Through the top of this aircraft's nose the crew reaches battery, mission case and avionics, so the lid comes off on every flying day. With x aft from the nose tip and z up from the ground, the opening's sill runs at z 585 and its rear edge at x 1100; the corners between them have a radius of 3 mm. The body there is up to 340 mm wide, its skin 2.5 mm thick and its sides lean inward by 2.6°. Threaded seats inside wait for M4 screws on both sides, at x 268, 615 and 973 on z 601, and at x 1075 on z 693. Those at x 615 and 973 are tapped in one aluminium bar on each side. A satellite antenna with an M12 stem stands on the crest at x 810. At 160 km/h suction lifts the lid with up to about 400 N. Twelve are needed a year, for rain and strong sun.

The lid bears only air: 400 N over eight screws is 50 N each. It can be thinner than the body and light enough for one hand.

I form it in ASA, which stands sun and rain, with a wall of 2 mm. Its inner face runs on from the body's inner face, so it lies flat on the seats, and its outside is 0.5 mm lower than the skin beside it. The sides lean inward by 2.6° and the lid lifts straight off its tool. One drape of sheet gives the whole curved shape, about 0.93 m long, with no seam in the lid itself. The joint round it is open, though: it is 1 mm wide, and the skin below stands 0.5 mm proud, so rain that runs down the lid is led in over battery and avionics. By itself the lid does not keep rain out, so each time it is screwed down the crew wipes the joint dry and covers all of it, front and rear edges too, with weatherproof tape 19 mm wide. The tape holds on 9 mm of lid and 9 mm of skin, and each closing takes nearly 3 m of it.

The edges stand 1 mm back from sill and rear edge, so that a warm lid still drops in. Square lower rear corners would clear the opening's round ones by only 0.2 mm, so the lid's are rounded to 3 mm as well and clear them by 1.4 mm.

Eight round holes of 4.5 mm would be too tight for strong sun. At 35 K above the workshop ASA grows 2.5 mm per metre more than aluminium. That is 0.9 mm between the screws at x 615 and 973, and about 2 mm from x 268 to 1075 if the body grows like its bars; two round holes together give 0.5 mm. So the six holes ahead of x 1075 are slots 4.5 mm wide and 10 mm long, fore and aft, with 12 mm washers under the screws; they let the lid move 3 mm each way. The pair at x 1075 stays round, and the lid grows forward over the sill. One hole of 12.2 mm on the crest takes the antenna's stem.

CAD program (build123d, mm):

```python
"""Hatch."""

import functools
import math
from build123d import *

POD_WALL = 2.5
LID_WALL = 2  # hatch and cowl carry no load; their inner face runs on from the pod's
LID_SINK = POD_WALL - LID_WALL
POD = [(0, 0, 410, 410, 0, 0), (10, 29, 384, 436, 20, 21), (45, 60, 361, 476, 40, 47), (160, 110, 351, 581, 52, 70), (300, 141, 351, 668, 55, 75), (440, 161, 353, 720, 55, 72),
       (580, 170, 355, 746, 55, 66), (800, 170, 358, 763, 55, 62), (1300, 170, 364, 777, 55, 62), (1800, 170, 370, 791, 55, 62)]
POD_BAYS = [12, 45, 100, 180, 280, 400, 500, 580, 690, 820, 980, 1140, 1300, 1460, 1620, 1790]
COWL = [(0, 0, 632, 632, 0, 0), (15, 72, 556, 700, 60, 60), (60, 130, 478, 762, 95, 95), (140, 164, 412, 808, 92, 92), (240, 170, 378, 828, 62, 74), (290, 170, 372, 830, 55, 66), (540, 170, 369, 824, 55, 52)]
COWL_BAYS = [30, 70, 125, 185, 240, 290, 400, 520]
DRAFT = 0.046  # dead rise of belly and top, tumblehome of the sides
POD_END = 1748
COWL_TIP = 2232
SEAM = 1  # the joint round the lid; tape 19 wide keeps rain out of it
HATCH_Z = 585
HATCH_END = 1100
HATCH_CORNER = 3  # the opening's lower rear corners have the same
HATCH_SLOT = 10  # length, for all screws but the rear pair: in strong sun the lid outgrows its seats by 2
HATCH_SCREWS = [(268, 601), (615, 601), (973, 601), (1075, 693)]  # x, z
GPS_X = 810
PANEL_THREAD = 12
CLEAR = {3: 3.4, 4: 4.5, 5: 5.5, 6: 6.6, 8: 9}
DOWN = (Align.CENTER, Align.CENTER, Align.MAX)
COWL_AT = Pos(COWL_TIP, 0, 0) * Rot(0, 0, 180)
X = Vector(1, 0, 0)
Y = Vector(0, 1, 0)


def facing(point, way, across=None):
    """The place at a point whose z runs along way."""
    return Plane(point, x_dir=across, z_dir=way).location


def drill(d, places, depth):
    """Holes that go down from each place, in the part that is open."""
    with Locations(*places):
        Cylinder(d / 2, depth, align=DOWN, mode=Mode.SUBTRACT)


def between(rows, x):
    """The sizes at x, on smooth curves through the rows."""
    u = [math.sqrt(r[0]) for r in rows]
    k = max(i for i in range(len(rows) - 1) if u[i] <= math.sqrt(x))
    rates = [[(b - a) / (u[i + 1] - u[i]) for a, b in zip(rows[i], rows[i + 1])] for i in range(len(rows) - 1)]
    slopes = [rates[0], *([2 * p * q / (p + q) if p * q > 0 else 0 for p, q in zip(a, b)] for a, b in zip(rates, rates[1:])), rates[-1]]
    h = u[k + 1] - u[k]
    t = (math.sqrt(x) - u[k]) / h
    return [(1 + 2 * t) * (1 - t) ** 2 * a + t * (1 - t) ** 2 * h * p + t * t * (3 - 2 * t) * b + t * t * (t - 1) * h * q for a, b, p, q in zip(rows[k], rows[k + 1], slopes[k], slopes[k + 1])][1:]


def ring(rows, x, wall=0, ease=0):
    """The outline across the pod or cowl at x, wall under its outer face: flat belly, sides and top between round corners."""
    here, ahead = between(rows, x), between(rows, x + 0.01)
    side, low, high = (wall * math.hypot(1, (b - a) / 0.01) for a, b in zip(here[:3], ahead[:3]))
    bilge, shoulder, lean = here[3] - (side + low) / 2 + ease, here[4] - (side + high) / 2 + ease, math.atan(DRAFT)
    keel, top = here[1] + low, here[2] - high
    y0 = here[0] - side - bilge + DRAFT * -ease
    z0 = keel + DRAFT * y0 + bilge / math.cos(lean)
    under = top - shoulder / math.cos(lean)
    y1 = (y0 + DRAFT * (z0 - under) + (bilge - shoulder) / math.cos(lean)) / (1 - DRAFT ** 2)
    corners = [(y0, z0, bilge, (lean - math.pi / 2, lean - math.pi / 4, lean)), (y1, under - DRAFT * y1, shoulder, (lean, math.pi / 4, math.pi / 2 - lean))]
    edges = []
    for s in (1, -1):
        p = [(x, 0, keel), *((x, s * (y + r * math.cos(a)), z + r * math.sin(a)) for y, z, r, angles in corners for a in angles), (x, 0, top)]
        edges += [Edge.make_line(*p[:2]), Edge.make_three_point_arc(*p[1:4]), Edge.make_line(*p[3:5]), Edge.make_three_point_arc(*p[4:7]), Edge.make_line(*p[6:])]
    return Wire(edges)


def hull(rows, stations, wall):
    """A body lofted bay by bay between the stations."""
    faces = [Face(ring(rows, x, wall)) for x in (stations[0], stations[-1])]
    for a, b in zip(stations, stations[1:]):
        bay = Solid.make_loft([ring(rows, (math.sqrt(a) + k * (math.sqrt(b) - math.sqrt(a)) / 4) ** 2, wall) for k in range(5)])
        faces += [f for f in bay.faces() if f.geom_type != GeomType.PLANE or abs(f.normal_at().X) < 0.999]
    return Solid(Shell(faces))


@functools.cache
def pod(wall=0):
    return hull(POD, [0.5 + 1.1 * wall, *POD_BAYS], wall)


@functools.cache
def cowl(wall=0):
    return hull(COWL, [9 + wall, *COWL_BAYS], wall).moved(COWL_AT)


@functools.cache
def on_skin(x, z):
    """The place on the right side of pod or cowl, with z out of the skin and x aft."""
    point, normal = min((pod() if x < POD_END else cowl()).find_intersection_points(Axis((x, 400, z), -Y)), key=lambda hit: -hit[0].Y)
    return facing(point, normal, X - normal * normal.X)


def across(place):
    """The same place on the left side."""
    p = Plane(place)
    return facing(*(Vector(v.X, -v.Y, v.Z) for v in (p.origin, p.z_dir, p.x_dir)))


def both_sides(spots):
    return [p for s in spots for p in (on_skin(*s), across(on_skin(*s)))]


GPS_AT = Pos(GPS_X, 0, between(POD, GPS_X)[2]) * Rot(0, -math.degrees(math.atan((between(POD, GPS_X + 20)[2] - between(POD, GPS_X - 20)[2]) / 40)), 0)

with BuildPart() as hatch:
    add(pod(LID_SINK))
    with BuildSketch(Plane.XZ.offset(-300)):
        with Locations((0, HATCH_Z + SEAM + 300)):
            RectangleRounded(2 * (HATCH_END - SEAM), 600, HATCH_CORNER)
    extrude(amount=600, mode=Mode.INTERSECT)
    add(pod(POD_WALL), mode=Mode.SUBTRACT)
    for place in both_sides(HATCH_SCREWS[:3]):
        with BuildSketch(Plane(place * Pos(0, 0, 2))):
            SlotOverall(HATCH_SLOT, CLEAR[4])
        extrude(amount=-8, mode=Mode.SUBTRACT)
    drill(CLEAR[4], [p * Pos(0, 0, 2) for p in both_sides(HATCH_SCREWS[3:])], 8)
    drill(PANEL_THREAD + 0.2, [GPS_AT * Pos(0, 0, 2)], 8)

result = hatch.part
```
